On the rear end of a servo motor's shaft sits an encoder disc and a small magnet. Your part carries both, and also clamps the rear bearing's inner ring. Count x rearward from the motor's mounting face.

- Shaft: 7.98 mm, ends at x = 62.5, tapped M2.5 in its end.
- Bearing: rear face at x = 58. The inner ring has an 8 mm bore and is 12.5 mm outside; the outer ring must not be touched.
- Around the bearing's end: a fixed lip, 19.5 mm bore, up to x = 60.8.
- Glass disc: 21 x 13.1 x 1 mm, front face at x = 65.5. Its tracks must run true to the shaft's axis within 0.002 mm.
- Ring magnet: 10 x 5 x 3 mm, magnetised across, rear face at x = 67, read from behind by magnetic sensors.
- Fixed optical reader: starts at x = 68.1.

It turns at up to 6,000 rpm and gets warm, about 80 °C. 100,000 a year.

A magnetic hub would draw off the field that the sensors read, so this one is turned from 303 stainless steel, which also keeps rust away from the disc.

The 8 mm bore slides on the shaft. A nose 11 mm across presses on the inner ring only. The web starts at x = 62.8, 0.3 mm behind the shaft's end. The screw therefore pulls the hub against the bearing and not against the shaft.

The disc lies on a 17 mm flange, round a 12.8 mm seat. That is 0.3 mm smaller than its bore, because no fit centres glass within 0.002 mm: the disc is moved until its tracks run true, then glued.

The magnet sits in a 10.2 mm recess, 3 mm deep, flush with the hub's end at x = 67. The screw's head fits inside the magnet's bore, so it adds no length. Bore and nose are cut in one holding, which keeps them true to each other.

The part in build123d (millimetres):

```python
"""Encoder hub."""

from build123d import *

LEAD_IN = 0.3
TIE_CLEAR_D = 2.9
REAR_BEARING = (8, 22, 7)
REAR_BEARING_AT = 51
REAR_BEARING_END = REAR_BEARING_AT + REAR_BEARING[2]
HUB_NOSE_D = 11
HUB_BODY_D = 13
HUB_FLANGE_D = 17
HUB_BODY_AT, HUB_WEB_AT, HUB_SEAT = 61.4, 62.8, 64
DISC = (21, 13.1, 1)
DISC_AT = 65.5
DISC_FLOAT = 0.3  # room to centre the disc by its tracks, within 0.002, before its glue is cured
HUB_END = 67
RING_MAGNET, MAGNET_PLAY = (10, 5, 3), 0.2


def outline(plane, corners):
    """A closed outline through corners (u, v) or (u, v, radius)."""
    with BuildSketch(plane) as sketch:
        with BuildLine():
            Polyline(*[c[:2] for c in corners], close=True)
        make_face()
        for u, v, radius in (c for c in corners if len(c) == 3):
            fillet(sketch.vertices().sort_by_distance((u, v, 0))[0], radius)
    return sketch.sketch


def turned(profile, axis=Axis.X):
    """A body of revolution from a profile of (place along the axis, diameter), with a radius where a corner is round."""
    with BuildPart() as body:
        revolve(outline(Plane.XY if axis == Axis.X else Plane.ZX, [(at, d / 2, *radius) for at, d, *radius in profile]), axis)
    return body.part


def step(at, d, size=LEAD_IN, way=1):
    """The chamfered start of a diameter."""
    return [(at, d - 2 * size), (at + way * size, d)]


HUB_BORE_D, DISC_SEAT_D, MAGNET_SEAT_D = REAR_BEARING[0], DISC[1] - DISC_FLOAT, RING_MAGNET[0] + MAGNET_PLAY
HUB_FRONT_PROFILE = [*step(REAR_BEARING_END, HUB_NOSE_D, 0.2), (HUB_BODY_AT, HUB_NOSE_D), *step(HUB_BODY_AT, HUB_BODY_D), (HUB_SEAT, HUB_BODY_D), *step(HUB_SEAT, HUB_FLANGE_D, 0.2),
                     (DISC_AT, HUB_FLANGE_D)]
HUB_REAR_PROFILE = [*step(HUB_END, DISC_SEAT_D, way=-1), (DISC_AT, DISC_SEAT_D)]
HUB_BORE_PROFILE = [*step(REAR_BEARING_END, HUB_BORE_D, -LEAD_IN, -1), (HUB_WEB_AT, HUB_BORE_D), (HUB_WEB_AT, TIE_CLEAR_D)]
HUB_RECESS_PROFILE = [*step(HUB_END, MAGNET_SEAT_D, -LEAD_IN), (HUB_SEAT, MAGNET_SEAT_D), (HUB_SEAT, TIE_CLEAR_D)]

with BuildPart() as hub:
    add(turned([*HUB_FRONT_PROFILE, *HUB_REAR_PROFILE[::-1], *HUB_RECESS_PROFILE, *HUB_BORE_PROFILE[::-1]]))

result = hub.part
```
